Unclamped punches must hang on a row of ten small sprung catches, sharing 150 mm; that makes 20,000 a year. Heights are from the punch shoulder, depths from the tang's back. The tang's front is 13 mm deep, and its groove runs from 4 to 12 high with its floor 10 deep. Each catch slides in a track from 3.5 to 11.5 high, whose back wall is 22 deep with 0.5 mm corner radii; a lip under it starts 13.8 deep. With the clamp open, track and catch sit about 1.1 mm further forward, and the catch must still reach 2 mm into the groove. It has to retreat flush with the 13 mm face. A shoulder screw with 4 mm of M3 thread, 8.5 high, holds it from the front, inside a 5 mm spring that needs 6.5 mm of length. A punch pushed up must move it aside, one slid along must ride over it, and one catch may carry 100 N.

Twenty thousand identical pieces justify a press tool, so the catch is sintered steel, hardened, with top and bottom ground. Nothing is undercut between nose and back, and it leaves the die straight.

It is 14.8 mm long on a 15 mm pitch and 7.9 mm high in the 8 mm track. The nose is 9.5 mm deep, so with the clamp open it still reaches 2.4 mm into the groove. The back stops at 18 mm, which gives 3.5 mm of retreat before the track's corner radii and brings the nose flush.

A bevel at 30° to the vertical lets a rising tang push the catch aside, and a 1 mm land above it keeps the edge from being sharp. The ends ramp down 1 mm over 3 mm to lift a sliding punch. A 6 mm wide notch in the back seats the spring at 15.5 mm deep.

The model, in FreeCAD:

```python
"""Catch."""

import FreeCAD as App
import Part
from FreeCAD import Vector
from math import cos, radians, sin, tan

LENGTH = 150
ROOT_R = 1
JAW_TOP = 22
TRACK_LOW = 3.5
TRACK_HIGH = 11.5
TRACK_R = 0.5
CATCH_COUNT, CATCH_GAP = 10, 0.2
CATCH_PITCH = LENGTH / CATCH_COUNT
CATCH_NOSE, CATCH_BACK, CATCH_LAND, CATCH_PLAY = 9.5, 18, 1, 0.05
CATCH_BEVEL = 30  # lead-in from below
CATCH_END_L, CATCH_RAMP, CATCH_FACET, CATCH_END_LOW = 3, 1, 1.5, 5.5  # all ends alike: a ramp lifts a sliding punch, the blunt rest stops a low one
CATCH_Z = 8.5
CATCH_THREAD = 3
NOTCH_Y, NOTCH_W = 15.5, 6  # for the spring


def catch_outline(stock=0):
    """A section of the catch as the tang sees it; its middle rests on the lip under the track."""
    end, low, top = (CATCH_PITCH - CATCH_GAP) / 2, TRACK_LOW + CATCH_PLAY - stock, TRACK_HIGH - CATCH_PLAY + stock
    foot, ramp = end - CATCH_END_L, CATCH_RAMP + stock
    crest = end - CATCH_END_L * ramp / CATCH_RAMP
    root_start = Vector(foot, 0, CATCH_END_LOW - ROOT_R)
    root_mid = Vector(foot + ROOT_R * (1 - cos(radians(45))), 0, CATCH_END_LOW - ROOT_R * (1 - sin(radians(45))))
    root_end = Vector(foot + ROOT_R, 0, CATCH_END_LOW)
    right = [
        Part.makeLine(Vector(foot, 0, low), root_start),
        Part.Arc(root_start, root_mid, root_end).toShape(),
        Part.makeLine(root_end, Vector(end, 0, CATCH_END_LOW)),
        Part.makeLine(Vector(end, 0, CATCH_END_LOW), Vector(end, 0, top - ramp)),
        Part.makeLine(Vector(end, 0, top - ramp), Vector(crest, 0, top)),
    ]
    left = [edge.mirror(Vector(0, 0, 0), Vector(1, 0, 0)) for edge in reversed(right)]
    upper = Part.makeLine(Vector(crest, 0, top), Vector(-crest, 0, top))
    lower = Part.makeLine(Vector(-foot, 0, low), Vector(foot, 0, low))
    return Part.Face(Part.Wire(right + [upper] + left + [lower]))


stock = 0
hole = CATCH_THREAD

outline, bevel = catch_outline(stock), radians(CATCH_BEVEL)
catch = outline.translated(Vector(0, CATCH_BACK, 0)).extrude(Vector(0, CATCH_NOSE - CATCH_BACK, 0))

land_z = TRACK_HIGH - CATCH_LAND
x = -CATCH_PITCH / 2
wedge = Part.Face(Part.makePolygon([
    Vector(x, CATCH_NOSE, land_z),
    Vector(x, CATCH_NOSE, 0),
    Vector(x, CATCH_NOSE + land_z * tan(bevel), 0),
    Vector(x, CATCH_NOSE, land_z),
])).extrude(Vector(CATCH_PITCH, 0, 0))
catch = catch.cut(wedge)

end = (CATCH_PITCH - CATCH_GAP) / 2
for side in -1, 1:
    facet = Part.Face(Part.makePolygon([
        Vector(side * (end - CATCH_END_L), CATCH_NOSE, 0),
        Vector(side * end, CATCH_NOSE, 0),
        Vector(side * end, CATCH_NOSE + CATCH_FACET, 0),
        Vector(side * (end - CATCH_END_L), CATCH_NOSE, 0),
    ])).extrude(Vector(0, 0, JAW_TOP))
    catch = catch.cut(facet)

notch = Part.makeBox(NOTCH_W, CATCH_BACK, JAW_TOP, Vector(-NOTCH_W / 2, NOTCH_Y, 0))
notch = notch.makeFillet(TRACK_R, [e for e in notch.Edges if e.BoundBox.ZLength > JAW_TOP / 2])
catch = catch.cut(notch)

catch = catch.cut(Part.makeCylinder(hole / 2, CATCH_BACK, Vector(0, 0, CATCH_Z), Vector(0, 1, 0)))

result = catch
Part.show(result)
```
